The forearm of a welding robot turns on a hollow reducer. A second bearing ahead of it shares the tilting moment, and this part carries that bearing's outer ring from the reducer's fixed flange.

Datum: front face of the reducer's flange, on the forearm's axis.

- Reducer: flange 128 mm across, twelve holes for M4 on a 116 mm circle; a 108 mm body stands forward from it to 51 mm
- Bearing: 125 mm outside, from 97 to 110 mm ahead; it must be free to slide lengthwise
- Radial load on it: up to 6.2 kN in fast moves
- Turning hub inside: up to 109 mm across
- Zero gauge: M8 × 1, pointing at the axis, in line with one of the reducer's twelve holes, 80 mm ahead, with its seat 66.5 mm from the axis
- Outside: a 15 mm cable bundle circles at 76 mm radius; its two clips reach in to 67 mm radius, one from 10 mm behind the datum to 10 mm ahead, the other, which turns with the forearm, from 100 to 120 mm ahead
- Yearly need: 600

The bearing must stay concentric with the reducer, so the cup centres itself on the reducer's 108 mm body and carries the 125 mm seat in the same piece. I turn it from 6061-T6 hollow bar and anodise it.

The cables leave 137 mm across, and their clips 134 mm. The cup is 132 mm outside and 124 mm inside, a 4 mm wall. With 6.2 kN acting 97.5 mm from the floor, the wall's root sees about 12 MPa. The 6 mm floor takes the twelve reducer screws, which also clamp the cup, so it needs no fixings of its own.

The bearing seat is a plain bore, open at the front, so the outer ring can slide. Round the gauge, between the two clips, the outside swells to 134 mm. A small spot face there gives the seat at 66.5 mm and leaves 4.5 mm of wall for the thread.

The model, in CadQuery:

```python
"""Bearing cup. Z runs ahead along the forearm's axis, and the front face of the reducer's flange lies at z = 140."""

import cadquery as cq

LEAD_IN = 0.5
CLEAR = {3: 3.4, 4: 4.5, 5: 5.5, 6: 6.6, 8: 9, 10: 11}
A4_SEAT = 130
GEAR_BODY, GEAR_FLANGE_FROM, GEAR_FLANGE_TO, GEAR_CIRCLE, GEAR_SCREW = 108, 52, 62, 116, 4
GAUGE_THREAD, GAUGE_REACH = (8, 1), 12  # the reach is from a gauge's seat to the notched face
A4_NOTCH_R, A4_NOTCH_X = 54.5, 220
GAUGE_PAD, GAUGE_PAD_HIGH = 14, 1

A4_OUTPUT = A4_SEAT + GEAR_FLANGE_TO
A4_BEARING = (100, 125, 13)
A4_BEARING_AT = 237
A4_BEARING_END = A4_BEARING_AT + A4_BEARING[2]
CUP_D, CUP_FROM, CUP_END = 132, A4_OUTPUT - GEAR_FLANGE_FROM, A4_BEARING_END + 1
CUP_FLOOR = CUP_FROM + 6

# diameter, level
outside = [
    (CUP_D - 1, CUP_FROM),
    (CUP_D, CUP_FROM + 0.5),
    (CUP_D, A4_NOTCH_X - 9),
    (CUP_D + 2, A4_NOTCH_X - 8),
    (CUP_D + 2, A4_NOTCH_X + 8),
    (CUP_D, A4_NOTCH_X + 9),
    (CUP_D, CUP_END - 0.5),
    (CUP_D - 1, CUP_END),
]
inside = [
    (GEAR_BODY + 1, CUP_FROM),
    (GEAR_BODY, CUP_FROM + LEAD_IN),
    (GEAR_BODY, CUP_FLOOR),
    (A4_BEARING[1] - 1, CUP_FLOOR),
    (A4_BEARING[1] - 1, A4_BEARING_AT - 1),
    (A4_BEARING[1], A4_BEARING_AT - 1),
    (A4_BEARING[1], CUP_END - LEAD_IN),
    (A4_BEARING[1] + 1, CUP_END),
]

cup = (
    cq.Workplane("XZ")
    .polyline([(d / 2, z) for d, z in outside + inside[::-1]])
    .close()
    .revolve(360, (0, 0, 0), (0, 1, 0))
)

# reducer screws
screws = (
    cq.Workplane("XY", origin=(0, 0, CUP_FROM))
    .polarArray(GEAR_CIRCLE / 2, 0, 360, 12)
    .circle(CLEAR[GEAR_SCREW] / 2)
    .extrude(CUP_FLOOR - CUP_FROM)
)

# A4 zero gauge: pad and thread
gauge_seat = cq.Workplane("YZ", origin=(A4_NOTCH_R + GAUGE_REACH, 0, A4_NOTCH_X))
pad = gauge_seat.circle(GAUGE_PAD / 2).extrude(GAUGE_PAD_HIGH)
thread = gauge_seat.circle(GAUGE_THREAD[0] / 2).extrude(-(GAUGE_REACH + 0.5))

result = cup.cut(screws).cut(pad).cut(thread)
```
